The upper member of a robot's leg joins two servo horns, the hip's and the knee's. Both horns face the same way in one plane, their axes parallel and 84 mm apart. Each is 20 mm across, with four M3 threads on a 14 mm circle and a centre screw whose head is 5.6 mm across and 2.4 high. That screw goes in last, through this part.

In walking, the foot presses up with 9 N. The hard case is a foot that catches on something: the part is then twisted about its length with 1.5 N m, and must not take a set. Either servo can also stall at 1.47 N m.

Left and right legs should share one part. The robot is used indoors, and we need 1,800 pieces a year.

Two horns in one plane ask for nothing more than a flat plate. I cut it by laser from 3 mm 5052, tumble it and anodise it black; turned over, it serves the other side.

The twist settles the thickness. At the waist the plate is 12.4 mm wide, and 1.5 N m gives about 47 MPa of shear. In 2 mm sheet it would be about 100 MPa, and 5052-H32 yields in shear at about 110. A stalled servo bends the plate in its own plane, where it is much stronger: 1,470 N mm / 77 mm³ = 19 MPa.

The ends have a radius of 12 mm, which covers the horn and leaves 3.4 mm outside the screw holes. One edge is straight; the other is hollowed with a 70 mm arc, which takes out metal between the horns. Each end has four 3.2 mm holes and an 8 mm one, through which the centre screw goes in.

CAD program (CadQuery, mm):

```python
"""Femur."""

import math
import cadquery as cq

LEG_SHEET = 3
M3_HOLE = 3.2  # ISO 273, fine
HUB_HOLE = 8  # clears a horn's centre screw
HORN_PCR = 7  # 25T disc horn: four M3 on a circle of 14
FEMUR_L, FEMUR_R, FEMUR_WAIST_R = 84, 12, 70


def waist(a, b, lobe_r, radius):
    """A hollow arc that touches the lobes round a and b, to the right of the way from a to b: its start, middle and end."""
    a, b = cq.Vector(*a), cq.Vector(*b)
    way = (b - a).normalized()
    out = cq.Vector(way.y, -way.x)
    centre = (a + b) * 0.5 + out * math.sqrt((lobe_r + radius) ** 2 - (b - a).Length ** 2 / 4)
    start, end = (p + (centre - p).normalized() * lobe_r for p in (a, b))
    middle = centre - out * radius
    return [(p.x, p.y) for p in (start, middle, end)]


def hub_pattern(centre=HUB_HOLE):
    """The holes that take a horn."""
    return (
        cq.Workplane("XY")
        .circle(centre / 2)
        .polarArray(HORN_PCR, 0, 360, 4)
        .circle(M3_HOLE / 2)
        .extrude(LEG_SHEET / 2, both=True)
    )


HUB = hub_pattern()

start, middle, end = waist((FEMUR_L, 0), (0, 0), FEMUR_R, FEMUR_WAIST_R)
femur = (
    cq.Workplane("XY")
    .moveTo(0, -FEMUR_R)
    .lineTo(FEMUR_L, -FEMUR_R)
    .threePointArc((FEMUR_L + FEMUR_R, 0), start)
    .threePointArc(middle, end)
    .threePointArc((-FEMUR_R, 0), (0, -FEMUR_R))
    .close()
    .extrude(LEG_SHEET / 2, both=True)
    .cut(HUB)
    .cut(HUB.translate((FEMUR_L, 0, 0)))
)

result = femur
```
